Where a flat three-core lead, 3.6 × 1.2 mm, leaves a servo's metal case, it has to be kept off the edges and held against a tug. The end wall is 1.2 mm thick and has an opening 5.4 mm wide and 2.6 mm high, which two case parts close round the lead from above and below. Inside, 5.3 mm below the lead's middle line, lies the top of a circuit board whose edge, 1.4 mm in from the wall's outer face, rests loose on a ledge and must be kept from rattling; the flat inner face there is 4.6 mm wide. The servo sees dust, vibration and traces of grease, and 5,000 are made a year.

Soft, grease-resistant NBR can do all three jobs in one moulding. The neck fills the opening's width but is 2.9 mm high, so the closing case squeezes it by 0.3 mm onto the lead. Flanges 3.8 mm high, one on each side of the wall, stop it from being pulled through; the lead is bonded into its 3.6 × 1.2 mm slot.

Outside, a nose tapers over the last 2.2 mm to 4.8 × 2.3 mm, so that the lead doesn't bend sharply at the metal.

From the inner flange a foot 4.4 mm wide reaches 5.6 mm below the lead's middle line. That is 0.3 mm further than the board's surface, so it presses the board onto its ledge without a screw.

It is pressed in a two-part mould, with a side core forming the slot.

The model, in FreeCAD:

```python
"""Grommet. Its origin lies on the lead's middle line, in the case's end face."""

import math

import FreeCAD as App
import Part
from FreeCAD import Vector

LENGTH = 23
LOW_SEAM = 8.6
DECK_UNDER = 18.4
MOTOR_L = 15
STANDOFF_L = 1.4
END_WALL_X = 10.3
BOARD_T = 0.6
LEDGE_Z = DECK_UNDER - MOTOR_L - STANDOFF_L - BOARD_T
CORE_D = 1.2
NOTCH_W, NOTCH_H, SQUEEZE = 5.4, 2.6, 0.3  # the case pinches the grommet onto the lead
LEAD_Z = LOW_SEAM - NOTCH_H / 2
FLANGE_W, FLANGE_H, FLANGE_T, GROMMET_R = 6.8, 3.8, 0.8, 0.5
INNER_FLANGE_W, FOOT_W = 5.2, 4.4  # the foot presses the board onto its ledge
NOSE_L, NOSE_ROOT, NOSE_TIP = 3, (5.6, 3.2), (4.8, 2.3)


def rounded_rectangle(x, w, h, r):
    """Wire across the lead at x, centred on its middle line."""
    y, z = w / 2 - r, h / 2 - r
    corners = []
    for cy, cz, start in ((y, z, 0), (-y, z, 90), (-y, -z, 180), (y, -z, 270)):
        angles = [math.radians(start + a) for a in (0, 45, 90)]
        corners.append([Vector(x, cy + r * math.cos(a), cz + r * math.sin(a)) for a in angles])
    edges = []
    for i, corner in enumerate(corners):
        edges.append(Part.Arc(*corner).toShape())
        edges.append(Part.LineSegment(corner[2], corners(i + 1) if False else corners[(i + 1) % 4][0]).toShape())
    return Part.Wire(edges)


wall = LENGTH / 2 - END_WALL_X

nose = Part.makeLoft(
    [rounded_rectangle(x, w, h, GROMMET_R) for x, (w, h) in ((FLANGE_T, NOSE_ROOT), (NOSE_L, NOSE_TIP))],
    True,
)
flange = Part.Face(rounded_rectangle(0, FLANGE_W, FLANGE_H, GROMMET_R)).extrude(Vector(FLANGE_T, 0, 0))

neck_h = NOTCH_H + SQUEEZE
neck = Part.makeBox(wall, NOTCH_W, neck_h, Vector(-wall, -NOTCH_W / 2, -neck_h / 2))

inner_x = -wall - FLANGE_T
inner_flange = Part.Face(rounded_rectangle(inner_x, INNER_FLANGE_W, FLANGE_H, GROMMET_R)).extrude(
    Vector(FLANGE_T, 0, 0)
)
foot_h = LEAD_Z - LEDGE_Z - BOARD_T + SQUEEZE
foot = Part.makeBox(FLANGE_T, FOOT_W, foot_h, Vector(inner_x, -FOOT_W / 2, -foot_h))

grommet = nose.multiFuse([flange, neck, inner_flange, foot]).removeSplitter()

r = CORE_D / 2
a, b = Vector(-NOSE_L, -CORE_D, -r), Vector(-NOSE_L, CORE_D, -r)
c, d = Vector(-NOSE_L, CORE_D, r), Vector(-NOSE_L, -CORE_D, r)
slot = Part.Wire([
    Part.LineSegment(a, b).toShape(),
    Part.Arc(b, Vector(-NOSE_L, CORE_D + r, 0), c).toShape(),
    Part.LineSegment(c, d).toShape(),
    Part.Arc(d, Vector(-NOSE_L, -CORE_D - r, 0), a).toShape(),
])
grommet = grommet.cut(Part.Face(slot).extrude(Vector(2 * NOSE_L, 0, 0)))

result = grommet
Part.show(result)
```
